This piece joins a robot's left track frame to its body plates. x runs outboard from the centre plane, y rearward, z up from the ground.

- Track frame: flat face at x 43, with lobes about (y, z) = (38, 24.6), (12, 53.6) and (−48.5, 24.6). Two 3 mm dowels stand out 3 mm at (−48.5, 24.6) and (24, 30). M3 × 10 screws go outboard at (±12, 34) into nuts starting at x 45.4. A turning 10 mm spindle passes at (38, 24.6).
- Body plates end at x 36.7; their M3 holes are at x 33.4. Lower shelf: top z 22.5, holes y −30 and 0, screwed from below. Middle shelf: underside z 43, holes y −19.5 and 10.
- Cross plate: front face y 23, up to 3.5 thick, holes z 14 and 62. Its ear, z 39 to 49, reaches x 42.85, with an M3 screw along y at x 39.8.

Lifting pulls 56 N up at the middle shelf's rear hole. Stay above z 8. 20 a year.

A plate with several kinds of lug on one side suits filament printing in PLA. The outboard face is flat and goes on the bed, so the lugs grow upward.

The plate is 6 mm thick. Screw heads sink 2.4 mm, which leaves 3.6 under them and brings the screws through their nuts. The dowel holes are drilled to 3.1, 3.5 deep, for a slip fit. The spindle gets a 12 mm hole. The lobes have a radius of 16.1.

Two lugs bear on the cross plate's front face alone, and the ear's slot is 3.6 deep, so sheet thickness doesn't shift the plate.

The lower shelf's nuts slide into roofed slots past a 5.3 mm neck, which keeps them in while the shelf is off.

The ledge under the middle shelf is 3 mm thick. At 56 N, 3.6 mm from the plate, and with 10 mm of ledge working, it sees 56 × 3.6 / 15 = 13 MPa across the layers. That needs a test.

CAD program (build123d, mm):

```python
"""Left frame mount. x = 0 is its inboard face, at x 37 in the brief; y and z are the brief's."""

import math
from build123d import *

LEFT = 1
UP = (Align.CENTER, Align.CENTER, Align.MIN)
DOWN = (Align.CENTER, Align.CENTER, Align.MAX)
M3_CLEAR = 3.4
SCREW_L = 10
HEAD_D = 5.6
NUT_AF, NUT_H = 5.5, 2.4
TRAP_AF, TRAP_H = NUT_AF + 0.3, NUT_H + 0.3  # room for a captive nut
TRAP_NECK, TRAP_NECK_AT, TRAP_RIB_R = NUT_AF - 0.2, 2.2, 0.8  # the nut is pushed past two ribs
LEAD_IN = 0.4
PITCH = 9.65
CLEAT_H = 6
TEETH = 12
PITCH_R = PITCH / 2 / math.sin(math.pi / TEETH)
SPINDLE_D = 10
SPINDLE_ROOM = 1
DRIVE_Y, WHEELBASE, TOP_AHEAD, TOP_RISE = 38, 86.5, 26, 29
AXLE_Z = CLEAT_H + PITCH_R
DRIVE, TOP, FRONT = (DRIVE_Y, AXLE_Z), (DRIVE_Y - TOP_AHEAD, AXLE_Z + TOP_RISE), (DRIVE_Y - WHEELBASE, AXLE_Z)
AXLES = (DRIVE, TOP, FRONT)
LOBE_R, WEB, WAIST_R, FOOT_R, SLOPE_R = 13.8, 5, 15, 8, 12
MOUNT_X, MOUNT_T, MOUNT_RIM = 37, 6, 2.3
MOUNT_SCREWS = [(-12, 34), (12, 34)]
MOUNT_SINK = 2.4
DOWELS = [FRONT, (24, 30)]
DOWEL_SLIP, DOWEL_SLIP_L, DRILL_POINT = 3.1, 3.5, 118
LUG_X, LUG_T, LUG_W = 29.2, 3, 10
LOW_LUG_X, LOW_LUG_T = 30, 7.4
EAR_X = 39.8
EAR_Z = 44
EAR_H = 10
EAR_PLAY = 0.3
SHEET_ROOM = 0.6  # behind each ear, for cast sheet up to 3.5 thick
PLATE_T = 3
POST_X, POST_Y = 33.4, (-19.5, 10)
BOTTOM_Z, MIDDLE_Z = 19.5, 43  # undersides
BOTTOM_SCREW_Y = (-30, 0)
RAIL_Z = (14, 62)
MOTOR_MOUNT_Y = 23  # front face
GEARBOX_Y = MOTOR_MOUNT_Y + PLATE_T
DECK_Z = BOTTOM_Z + PLATE_T


def triangle(grow):
    with BuildSketch() as web:
        Polygon(*AXLES, align=None)
        offset(amount=grow)
    return web.sketch


def frame_outline(grow=0):
    """Three lobes on a web, blended into each other."""
    drive, top = Vector(DRIVE), Vector(TOP)
    span = top - drive
    waist = drive + span / 2 + span.normalized().rotate(Axis.Z, -90) * math.sqrt((LOBE_R + WAIST_R) ** 2 - (span.length / 2) ** 2)
    with BuildSketch() as outline:
        add(triangle(WEB + grow))
        with Locations(*AXLES):
            Circle(LOBE_R + grow)
        Polygon(DRIVE, (waist.X, waist.Y), TOP, align=None)
        with Locations(waist):
            Circle(WAIST_R - grow, mode=Mode.SUBTRACT)
        straight = outline.edges().filter_by(GeomType.LINE).sort_by(Axis.Y)
        fillet(straight[0].vertices(), FOOT_R - grow)
        fillet(outline.edges().filter_by(GeomType.LINE).sort_by(Axis.Y)[-1].vertices(), SLOPE_R - grow)
    return outline.sketch


def across(x, spots, way=1):
    """Places at (y, z) on the plane x, with their z along x."""
    return [Plane((x, y, z), x_dir=(0, 1, 0), z_dir=(way, 0, 0)).location for y, z in spots]


def point_depth(diameter):
    return diameter / 2 / math.tan(math.radians(DRILL_POINT / 2))


def drilled(diameter, depth):
    """What a drill takes out of a blind hole that runs down from z = 0, with its lead-in."""
    radius = diameter / 2
    with BuildPart() as hole:
        with BuildSketch(Plane.XZ):
            Polygon((0, 0), (0, -depth - point_depth(diameter)), (radius, -depth), (radius, -LEAD_IN), (radius + LEAD_IN, 0), align=None)
        revolve(axis=Axis.Z)
    return hole.part


def handed(part, side):
    return part if side == LEFT else mirror(part, Plane.YZ)


side = LEFT

reach, low_reach, post = MOUNT_X - LUG_X, MOUNT_X - LOW_LUG_X, POST_X - MOUNT_X
lug_y, dowel_hole = MOTOR_MOUNT_Y - LUG_T, drilled(DOWEL_SLIP, DOWEL_SLIP_L)
with BuildPart() as mount:
    with BuildSketch(Plane.YZ):
        add(frame_outline(MOUNT_RIM))
        with Locations((MOTOR_MOUNT_Y - LUG_T / 2, (RAIL_Z[0] - LUG_W / 2 + AXLE_Z) / 2)):  # foot of the lower lug for the cross plate
            RectangleRounded(3 * LUG_T, AXLE_Z - RAIL_Z[0] + LUG_W / 2, 2)
    extrude(amount=MOUNT_T)
    chamfer(mount.faces().sort_by(Axis.X)[-1].edges(), LEAD_IN)
    with BuildSketch(Plane.XZ.offset(-lug_y)):  # lugs in front of the cross plate
        with Locations(*[(-reach / 2 + 1, z) for z in RAIL_Z]):
            RectangleRounded(reach + 2, LUG_W, 1.9)
    extrude(amount=-LUG_T)
    with Locations(*[Pos(post, lug_y, z) * Rot(90, 0, 0) for z in RAIL_Z]):
        Hole(M3_CLEAR / 2, LUG_T)
    with Locations((-low_reach / 2, sum(POST_Y) / 2, MIDDLE_Z)):  # ledge under the middle shelf
        Box(low_reach, POST_Y[1] - POST_Y[0] + LUG_W, LUG_T, align=DOWN)
    with Locations(*[(post, y, MIDDLE_Z) for y in POST_Y]):
        Hole(M3_CLEAR / 2, LUG_T)
    with Locations(*[(-low_reach / 2, y, DECK_Z) for y in BOTTOM_SCREW_Y]):  # lugs over the bottom shelf
        Box(low_reach, LUG_W, LOW_LUG_T, align=UP)
    with BuildSketch(Plane.XY.offset(DECK_Z + LUG_T)):  # roofed slots with a neck keep their nuts while the shelf is off
        with Locations(*[(post, y) for y in BOTTOM_SCREW_Y]):
            RegularPolygon(TRAP_AF / 2, 6, major_radius=False)
            Rectangle(low_reach, TRAP_AF, align=(Align.MAX, Align.CENTER))
            with Locations(*[(-TRAP_NECK_AT, way * (TRAP_NECK / 2 + TRAP_RIB_R)) for way in (-1, 1)]):
                Circle(TRAP_RIB_R, mode=Mode.SUBTRACT)
    extrude(amount=TRAP_H, mode=Mode.SUBTRACT)
    with Locations(*[(post, y, DECK_Z + LOW_LUG_T) for y in BOTTOM_SCREW_Y]):
        Hole(M3_CLEAR / 2, LOW_LUG_T)
    with Locations(*across(0, MOUNT_SCREWS, -1)):
        CounterBoreHole(M3_CLEAR / 2, HEAD_D / 2 + 0.4, MOUNT_SINK)
    with Locations(*across(0, [DRIVE], -1)):
        Hole(SPINDLE_D / 2 + SPINDLE_ROOM)
    with Locations(*across(MOUNT_T, DOWELS)):
        add(dowel_hole, mode=Mode.SUBTRACT)
    with BuildSketch(Plane.XZ.offset(-MOTOR_MOUNT_Y)):  # slot for the cross plate's ear; its front wall is flush with the lugs
        with Locations((0, EAR_Z)):
            Rectangle(MOUNT_T, EAR_H + EAR_PLAY, align=(Align.MIN, Align.CENTER))
            Trapezoid(EAR_H + EAR_PLAY + 4 * LEAD_IN, 2 * LEAD_IN, 45, rotation=-90, align=(Align.CENTER, Align.MIN))
    extrude(amount=-PLATE_T - SHEET_ROOM, mode=Mode.SUBTRACT)
    with Locations((MOUNT_T / 2, lug_y, EAR_Z)):  # the nut lies ahead of that wall
        Box(MOUNT_T, TRAP_H, TRAP_AF, align=(Align.CENTER, Align.MAX, Align.CENTER), mode=Mode.SUBTRACT)
    with Locations(Pos(EAR_X - MOUNT_X, GEARBOX_Y, EAR_Z) * Rot(-90, 0, 0)):  # the screw's head bears on the ear itself
        Hole(M3_CLEAR / 2, SCREW_L + 1)
        Cylinder(MOUNT_T / 2 + 0.3, LOBE_R + PLATE_T, align=UP, mode=Mode.SUBTRACT)

result = handed(mount.part, side)
```
